In a hard landing, the battery under our small quadcopter tries to slide with 48 N. Design the layer between the pack and the nylon floor above it, so that the pack stays put and isn't chafed.

The pack's upper face is 35 × 72 mm. A rubber-faced strap goes round it and up through the floor on both sides, at about 70° to the floor, with 25 N of tension in each side.

Measured from the middle of the floor, slots begin 25.2 mm out on all four sides. Eight 5 mm lead holes lie at 21 mm along one axis and 27.4 mm along the other. All of these must stay open. The layer must remain on the aircraft when the battery is changed. Quantity: 20,000 a year.

Grip is the whole job, so the material is rubber. It is die cut from self-adhesive strip, which keeps it on the floor when the pack comes off.

The strap presses the pack up with 2 × 25 N × sin 70° = 47 N. Taking a friction coefficient of 0.6, the mat above and the strap's rubber face below hold 2 × 0.6 × 47 = 56 N against the 48 N asked. That margin is small and depends on a tight strap, so it needs a test.

The mat is 30 × 44 mm, inside the pack's outline. Its ends stop 3.2 mm short of the nearest slots, and its corners, rounded to 3 mm, stay clear of the lead holes. At 2 mm thick it gives a little under the strap and keeps the pack off the hard floor.

CAD program (build123d, mm):

```python
"""Battery mat."""

from build123d import *

BOARD_R = 3
BATTERY_MAT = (30, 44, 2)

with BuildPart() as mat:
    with BuildSketch():
        RectangleRounded(*BATTERY_MAT[:2], BOARD_R)
    extrude(amount=BATTERY_MAT[2])

result = mat.part
```
